A centrifuge bucket hangs from its pivot bar through this small link, which also houses the spring that lets the bucket move outward. Take the bar's axis as datum, with depths toward the bucket. The bar is 5.48 mm thick at its middle and has a 1.6 mm cross hole there. A washer with a 5.3 mm bore, 10 mm wide, lies from 3.3 to 4.3 mm. Below it the link slides in the cap's bore, 5.3 mm at the narrowest and closed at 16.4 mm. An M2 screw fixed in the cap crosses at 6.5 mm and must be free to move 1.2 mm deeper. It pushes on a spring, 3.4 mm outside, whose far end rests at 13.85 mm on a loose 1.5 x 5 mm dowel. The spring gives 22 N at most. The bar runs 26.5 mm from the rotor's axis at 50,000 rpm. Yearly need: 1,200.

The spring's 22 N is nothing beside the link's own weight at speed. In 7075-T6 it is about 1.15 g, centred 30 mm out: 0.00115 × 0.030 × 2.74 × 10⁷ = 0.95 kN. Steel would make it about 2.7 kN, all of it on the bar.

It is turned from bar, with a 5.2 mm shank and a 10 mm head that is milled to 7.8 mm and rounded over the eye. The eye is 5.5 mm, a close fit on the bar, and a 1.5 mm hole crosses it for a spring pin that keeps the bar centred. I estimate the eye's edge to be at its yield, so it has to be tested.

The slot is 2.2 mm wide and gives the screw its 1.2 mm of travel. The spring's well, 3.6 mm wide, ends 0.15 mm above the fitted spring and holds it down, so that the screw's tip can ride over it. The dowel's hole is 1.55 mm, an easy fit.

The part in OpenSCAD (millimetres):

```openscad
// Hanger.

$fn = 96;

eps = 0.01;

CAP_TOP = -4.3;
STOP_D = 2;
STOP_Z = -6.5;
WASHER_T = 1;
HEAD_D = 10;
HEAD_W = 7.8;
HEAD_Z = CAP_TOP + WASHER_T;
EYE_D = 5.5;
SHANK_D = 5.2;
SHANK_Z = -16.1;
// spring well, and the stop screw's travel in its slot
WELL_D = 3.6;
STROKE = 1.2;
PLAY = 0.1;
PIN_D = 1.5;
PIN_SINK = 2.8;
END_PIN_Z = -14.6;
END_HOLE = 1.55;
SPRING_Z = END_PIN_Z + PIN_D / 2;
SPRING_L = STOP_Z - STOP_D / 2 - SPRING_Z;
WELL_Z = SPRING_Z + SPRING_L + 0.15;  // the well's end holds the spring down for the screw's tip to ride over
HANGER = [[0, HEAD_W / 2], [HEAD_D / 2, HEAD_W / 2], [HEAD_D / 2, HEAD_Z], [SHANK_D / 2, HEAD_Z],
          [SHANK_D / 2, SHANK_Z + 0.2], [SHANK_D / 2 - 0.2, SHANK_Z], [0, SHANK_Z]];

// upright slot, length between the centres of its ends
module slot(length, d) {
    hull()
        for (y = [-length / 2, length / 2])
            translate([0, y]) circle(d = d);
}

// round head, pin holes and slot
module side() {
    difference() {
        translate([0, SHANK_Z]) slot(-2 * SHANK_Z, HEAD_W);
        circle(d = PIN_D);
        translate([0, END_PIN_Z]) circle(d = END_HOLE);
        translate([0, STOP_Z + PLAY - STROKE / 2]) slot(STROKE, STOP_D + 2 * PLAY);
    }
}

difference() {
    intersection() {
        rotate_extrude() polygon(HANGER);
        rotate([90, 0, 90])
            linear_extrude(height = 2 * HEAD_D, center = true) side();
    }

    // eye
    rotate([90, 0, 0])
        cylinder(d = EYE_D, h = 2 * HEAD_D, center = true);

    // countersink of the pin hole
    translate([HEAD_D / 2 - PIN_SINK / 2, 0, 0])
        rotate([0, 90, 0])
            cylinder(r1 = 0, r2 = PIN_SINK / 2 + eps, h = PIN_SINK / 2 + eps);

    // spring well
    translate([0, 0, SHANK_Z - eps])
        cylinder(d = WELL_D, h = WELL_Z - SHANK_Z + eps);
}
```
